This is the upright side wall of the rover's body, on which one leg assembly pivots. Measure y rearward from the body's middle and z up from its underside.

The deck, 112 mm long and 3 mm thick, rests at z 25 and has a 24.3 mm notch at y 0. It is held by M3 x 12 screws from above at y ±43. End walls 3 mm thick stand at y ±51.5, each with a 10 mm high tab centred at z 11. The 3 mm floor lies flush with the underside, with lugs 8 mm wide at y ±42 and 12 mm wide at y 12. An M3 x 12 screw comes up through the wider lug.

The leg turns on an M3 bolt at y -22, z 19, and loads it with 3 N upward, up to 18 N fore and aft, and up to 310 N mm of sideways tilt. Screws must hold through repeated rebuilding by pupils. We need 4,000 a year, left and right together.

A screw driven into the edge of thin board would split it, and pupils will undo these joints many times. So each of the three screws gets a T-slot: a 3.2 mm channel 9.6 mm deep, crossed by a pocket for a standard M3 nut. A 12 mm screw reaches 9 mm past the 3 mm deck or floor, which leaves 0.6 mm at the bottom. Nibs of 0.1 mm at the pocket's ends keep the nut in place during assembly.

The piece is laser-cut from 3 mm MDF, 112 x 25 mm, with a 24 mm tab that comes up flush with the deck. Slots of 3.3 x 10.3 mm take the end walls. Three notches, 3 mm deep and open below, take the floor's lugs: they locate the floor, and the screws hold it up.

The pivot hole is 3.2 mm and has 4.4 mm of board above it. Every cut goes straight through, so one outline serves both sides of the rover.

CAD program (build123d, mm):

```python
"""Side, drawn flat: x here is the brief's y, and y here is the brief's z plus 45, so the underside lies at y = 45."""

import math
from build123d import *

THICK = 3
M3_HOLE = 3.2
SLOT_PLAY, NUT_PLAY = 0.3, 0.1  # a slot over its tab, and a pocket over its nut's height
NIB, NIB_R = 0.1, 0.6  # crush ribs in MDF stand this far into each side of what is pressed in
NUTS = {3: (5.5, 2.4), 2: (4, 1.6)}  # ISO 4032: across flats, high
BODY_Y = 56
BODY_LOW = 45
DECK_TOP = 73
DECK_Z = DECK_TOP - THICK
WALL_Y = 51.5
WALL_TAB_Z = 56
WALL_TAB = 10
SIDE_TAB, DECK_SCREW_Y, NUT_DEEP, SLOT_DEEP = 24, 43, 5, 9.6
FLOOR_TOP = BODY_LOW + THICK
REST_Y = 42
REST_W = 8
EAR_Y = 12
EAR_W = 12
ROCKER_PIVOT = (-22, 64)


def span(x0, x1, y0, y1, r=0):
    """A rectangle between its four edges."""
    with BuildSketch(mode=Mode.PRIVATE) as s:
        with Locations(((x0 + x1) / 2, (y0 + y1) / 2)):
            RectangleRounded(abs(x1 - x0), abs(y1 - y0), r) if r else Rectangle(abs(x1 - x0), abs(y1 - y0))
    return s.sketch


def corners(sketch, *spots):
    """The sketch's corners at these spots."""
    return [min(sketch.vertices(), key=lambda v: math.dist((v.X, v.Y), spot)) for spot in spots]


def nibbed_slot(length, width, nibs, play=SLOT_PLAY):
    """A slot that grips between its two ends."""
    with BuildSketch(mode=Mode.PRIVATE) as s:
        Rectangle(length, width + play)
        with GridLocations(length + 2 * (NIB_R - NIB), width / nibs, 2, nibs):
            Circle(NIB_R, mode=Mode.SUBTRACT)
    return s.sketch


def t_slot():
    """Room for an M3 screw, from an edge at y = 0 downward, and a pocket that grips its nut."""
    flats, high = NUTS[3]
    pocket = nibbed_slot(flats, high, 1, NUT_PLAY)
    with BuildSketch(mode=Mode.PRIVATE) as s:
        with Locations((0, -SLOT_DEEP / 2)):
            Rectangle(M3_HOLE, SLOT_DEEP)
        with Locations((0, -NUT_DEEP - (high + NUT_PLAY) / 2)):
            add(pocket)
    return s.sketch


with BuildPart() as p:
    with BuildSketch() as s:
        add(span(-BODY_Y, BODY_Y, BODY_LOW, DECK_Z))
        fillet(corners(s, (-BODY_Y, BODY_LOW), (BODY_Y, BODY_LOW)), 1)
        add(span(-SIDE_TAB / 2, SIDE_TAB / 2, DECK_Z, DECK_TOP))
        slot = t_slot()
        with Locations((-DECK_SCREW_Y, DECK_Z), (DECK_SCREW_Y, DECK_Z)):
            add(slot, mode=Mode.SUBTRACT)
        with Locations((-WALL_Y, WALL_TAB_Z), (WALL_Y, WALL_TAB_Z)):
            Rectangle(THICK + SLOT_PLAY, WALL_TAB + SLOT_PLAY, mode=Mode.SUBTRACT)
        for y, wide in ((-REST_Y, REST_W), (EAR_Y, EAR_W), (REST_Y, REST_W)):  # for the floor
            with Locations((y, BODY_LOW)):
                Rectangle(wide + SLOT_PLAY, 2 * THICK, mode=Mode.SUBTRACT)
        with Locations((EAR_Y, FLOOR_TOP)):
            add(slot, rotation=180, mode=Mode.SUBTRACT)
        with Locations(ROCKER_PIVOT):
            Circle(M3_HOLE / 2, mode=Mode.SUBTRACT)
    extrude(amount=THICK)

result = p.part
```
